A harvester head hangs in an arched frame that carries 56 kN at worst from its crown down to a pivot at the foot of each leg. Two upright arch plates stand 96 mm apart, outside an inner band, and this piece closes the space between them on the outer side. Heights are from the pivot axis, widths from the middle. The plates' outer edge runs from 330 mm wide at 70 mm high, through 368 at 535, 385 at 755 and 330 at 855, to 908 mm high at the crown, with rounded corners. The band's outer face is 300 mm from the middle and 838 mm high. A boss at each pivot reaches up to 46 mm. Rain and mud must stay out of the arch as far as possible. One per head, 70 a year.

Without this strip the arch is an open channel, which twists easily when the load pulls to one side. Closing it makes a box, and for that a thin wall is enough: 6 mm S355, against the thicker plates beside it.

It is a single laser-cut strip, 96 mm wide and about 2.2 m long, rolled to shape. One piece avoids joints at the shoulders, where the arch bends most. The inside radii are 130 mm at the shoulders and 400 mm at the crown, large enough to roll.

The strip runs a little inside the plates' outer edges and leaves a ledge for a fillet weld along both sides. Its ends stop 48 mm above the pivot axis, 2 mm clear of the bosses, so water that gets in can drain there.

The model, in CadQuery:

```python
"""Arch rim. x is measured from the middle and y upward, with the pivot axis at y = 480; z runs across the strip."""

import cadquery as cq

SKIN = 6
WALL_T = 12
ARCH_DEPTH = 120
ARCH_RIM = [(318, 528), (368, 1330, 130)]

RIM_PATH = [*[(-c[0], *c[1:]) for c in ARCH_RIM], (0, 1368, 400), *ARCH_RIM[::-1]]


def inner_corners(path, thickness):
    """The corners of the plate's other side. The metal lies right of the path."""
    points = [cq.Vector(c[0], c[1]) for c in path]
    normals = [(b - a).normalized().cross(cq.Vector(0, 0, 1)) for a, b in zip(points, points[1:])]
    corners = []
    for point, back, on in zip(points, normals[:1] + normals, normals + normals[-1:]):
        corner = point + (back + on) * (thickness / (1 + back.dot(on)))
        corners.append((corner.x, corner.y))
    return corners


def folded(path, thickness, width):
    """A strip bent to follow the path; radii are inside radii."""
    outer = [(c[0], c[1]) for c in path]
    inner = inner_corners(path, thickness)
    strip = cq.Workplane("XY").polyline(outer + inner[::-1]).close().extrude(width)
    for k in range(1, len(path) - 1):
        radius = path[k][2]
        for (x, y), r in ((outer[k], radius + thickness), (inner[k], radius)):
            strip = strip.edges("|Z").edges(cq.selectors.NearestToPointSelector((x, y, width / 2))).fillet(r)
    return strip


result = folded(RIM_PATH, SKIN, ARCH_DEPTH - 2 * WALL_T)
```
